We need a cover for the outboard side of a sloping robot leg, 60 a year. It keeps dust and fingers off the leg plate and out of the wheel drive. It carries no load beyond knocks.

Datum: the wheel axle on the plate's outer face, x toward the hip, z outboard.
- **Leg plate:** 3 mm thick, an oval of 19.7 mm end radius with centres 80 mm apart. It has a 2.9 mm hole at x = 25 and an M2.5 thread at x = 55.
- **Inner cover:** 22 mm end radius, meets yours at z = -1.
- **Motor sleeve:** fixed, round the axle, 39 mm diameter up to z = 10, then 31 mm as far as z = 33.5.
- **Wheel:** turns on a sealed bearing that starts at z = 36.5; its inner face is at z = 13.5, with a 58 mm bore.
- **Frame rail:** 16 mm high and 10.5 mm deep over its sleeve, lying on the plate. Seen from outside with the hip on the right, it runs down to the right at 45°. Its end lies 4.5 mm back past the hip centre.

The cover has to close round a fixed sleeve and a slanting rail while a wheel turns close by. That is an awkward shape at 60 a year, so it is printed in PA12 powder with 2 mm walls.

Its oval matches the inner cover's 22 mm radius. The face lies at z = 9.5, which leaves 4 mm to the wheel. A collar of 43 mm outside diameter goes on to z = 17.5, 4 mm into the wheel's bore, so dust has no straight way into the leg. Past the leg's end, the ring between collar and wheel, 7.5 mm wide, stays open as far as the wheel bearing, and there only the bearing's own seals keep dust out of the drive. The collar's 39.4 mm bore clears the sleeve by 0.2 mm a side up to z = 10, and by 4.2 mm beyond.

At the hip the cover is a fork, 16.4 mm wide and open through the face, with 2 mm cheeks above and below the rail. The rail can stand slightly proud, and the cover need not grow thicker to hide it.

Two posts bear on the plate. The one at x = 25 takes a threaded insert for a screw from the inner side. The one at x = 55 has a sunk screw head.

The part in CadQuery (millimetres):

```python
"""Outer leg cover B. For the front left and rear right legs.

z starts at the leg plate's inner face, 3 mm inboard of the brief's datum. A _Y size is a distance from the robot's middle plane.
"""

import math
import cadquery as cq

LEG_L, LEG_SLOPE, HIP_X = 80, 45, 93
COS, SIN = math.cos(math.radians(LEG_SLOPE)), math.sin(math.radians(LEG_SLOPE))
WALL = 2
PLAY = 0.2
CLEAR = {2: 2.4, 2.5: 2.9, 3: 3.4, 4: 4.5, 5: 5.3}
HEAD_ROOM = {2.5: 5.2, 3: 6.2}
TUBE_W = 10
TUBE_H = 15
SHRINK = 0.5
RAIL_L, RAIL_Y = 195, 67.5
RAIL_END = RAIL_L / 2 - HIP_X
PLATE_T = 3  # leg plate
LEG_Y = RAIL_Y - TUBE_W / 2 - PLATE_T
LEG_R, LEG_EDGE = 22, 2
LEG_SEAM_Y = 61.5
LEG_OUT_Y = 72
COLLAR_D, COLLAR_Y = 43, 80
LEG_SCREW_X = 25
POST_D = 7.5
OUTER_SCREW_X, OUTER_SCREW_Y = 55, 67.5
SLEEVE_D = 39


def oval(z, radius):
    """A leg's outline, from axle to hip."""
    return (
        cq.Workplane("XY", origin=(0, 0, z))
        .pushPoints([(LEG_L / 2, 0)])
        .slot2D(LEG_L + 2 * radius, 2 * radius)
    )


def in_leg(out, up, hand=1):
    """A point beside the hip in a leg's own x and y. Front right and rear left legs have hand 1.

    out is its distance from the hip toward the nearer end of the robot, up its height above the hip."""
    return LEG_L - out * COS + up * SIN, hand * (-out * SIN - up * COS)


def make_outer_leg_cover_a():
    """For the front right and rear left legs. The rail's end lies in its fork."""
    seam, face = LEG_SEAM_Y - LEG_Y, LEG_OUT_Y - LEG_Y
    rail_end = cq.Plane(origin=(*in_leg(RAIL_END + PLAY, 0), 0), xDir=(COS, SIN, 0), normal=(0, 0, 1))
    fork = TUBE_H + 2 * (SHRINK + PLAY)

    cover = oval(seam, LEG_R).extrude(face - seam).faces(">Z").edges().fillet(LEG_EDGE)
    cover = cover.cut(oval(seam, LEG_R - WALL).extrude(face - seam - WALL))

    # dust collar that reaches into the wheel
    collar = (
        cq.Workplane("XY", origin=(0, 0, face - WALL))
        .circle(COLLAR_D / 2)
        .extrude(COLLAR_Y - LEG_OUT_Y + WALL)
    )
    cover = cover.union(collar).faces(">Z").workplane(origin=(0, 0, 0)).hole(SLEEVE_D + 2 * PLAY)

    posts = (
        cq.Workplane("XY", origin=(0, 0, PLATE_T))
        .pushPoints([(LEG_SCREW_X, 0), (OUTER_SCREW_X, 0)])
        .circle(POST_D / 2)
        .extrude(face - PLATE_T)
    )
    # for the insert
    post_bore = cq.Workplane("XY", origin=(LEG_SCREW_X, 0, PLATE_T)).circle(3.5 / 2).extrude(6)
    cover = (
        cover.union(posts)
        .cut(post_bore)
        .copyWorkplane(cq.Workplane("XY", origin=(0, 0, face)))
        .pushPoints([(OUTER_SCREW_X, 0)])
        .cboreHole(CLEAR[2.5], HEAD_ROOM[2.5], LEG_OUT_Y - OUTER_SCREW_Y)
    )

    # cheeks above and below the rail
    cheek_h = face - PLATE_T - WALL / 2
    cheeks = (
        cq.Workplane(rail_end)
        .workplane(offset=PLATE_T)
        .box(LEG_R + RAIL_END, fork + 2 * WALL, cheek_h, centered=(False, True, False))
        .intersect(cq.Workplane("XY", origin=(LEG_L, 0, PLATE_T)).circle(LEG_R - WALL / 2).extrude(cheek_h))
    )
    rail = cq.Workplane(rail_end).box(2 * LEG_R, fork, face, centered=(False, True, False))
    return cover.union(cheeks).cut(rail)


result = make_outer_leg_cover_a().mirror("XZ")
```
